Glass must not touch steel in a cabinet door, and this piece protects the upper or lower edge of the pane. The edge is 338 mm long and 4 mm thick, with 9 mm of it hidden by the frame. In front is a steel lip; behind, a plastic strip holds the assembly, its face 7.8 mm from the lip. Between the glass edge and the frame there is 4.5 mm, of which 3 mm must stay free for setting blocks. Similar pieces on the vertical edges meet it at the corners. At the foot it passes on the pane's 53 N. The door is used indoors, and 80,000 lengths are needed a year.

EPDM rubber, extruded as a channel, can be cut to any pane length from one die. The section is 7 mm thick and 10.5 mm deep: 9 mm of cover and a 1.5 mm base, which is all the room the blocks leave.

The mouth is 3.4 mm wide for 4 mm glass, so the lips grip and the channel stays on while the pane is put in.

A small fin leans out 1.5 mm from the rear face. The plastic strip stands only 0.8 mm behind that face, so it bends the fin by 0.7 mm. The fin takes up variations in glass, rubber and paint and stops the pane from rattling.

The ends are mitred at 45° to meet the upright lengths. The piece is 320 mm long at the window and 341 mm at its outer edge, which is the pane plus a 1.5 mm base at each end.

The part in OpenSCAD (millimetres):

```openscad
// Short gasket.

$fn = 96;

DOOR_W = 460;
STILE = 70;
WINDOW_W = DOOR_W - 2 * STILE;
GLASS = 4;
COVER = 9;
GASKET = 1.5;
GRIP = 0.3;
FIN = 1.5;
GASKET_W = COVER + GASKET;
GASKET_T = GLASS + 2 * GASKET;
GASKET_SECTION = [
    [0, 0], [-GASKET - GRIP, 0], [-GASKET, -COVER], [-GASKET - GLASS, -COVER], [GRIP - GASKET - GLASS, 0],
    [-GASKET_T, 0], [-GASKET_T, -5], [-GASKET_T - FIN, -3], [-GASKET_T - FIN, -4], [-GASKET_T, -6.5],
    [-GASKET_T, -GASKET_W], [0, -GASKET_W]
];
length = WINDOW_W;
eps = 0.01;

// Side outline with both ends mitred at 45 degrees
module mitres() {
    rotate([90, 0, 90])
        linear_extrude(height = 4 * GASKET_T, center = true)
            polygon([
                [eps, -length / 2 + eps],
                [eps, length / 2 - eps],
                [-GASKET_W - eps, length / 2 + GASKET_W + eps],
                [-GASKET_W - eps, -length / 2 - GASKET_W - eps]
            ]);
}

module channel() {
    intersection() {
        linear_extrude(height = length + 2 * (GASKET_W + eps), center = true)
            polygon(GASKET_SECTION);
        mitres();
    }
}

channel();
```
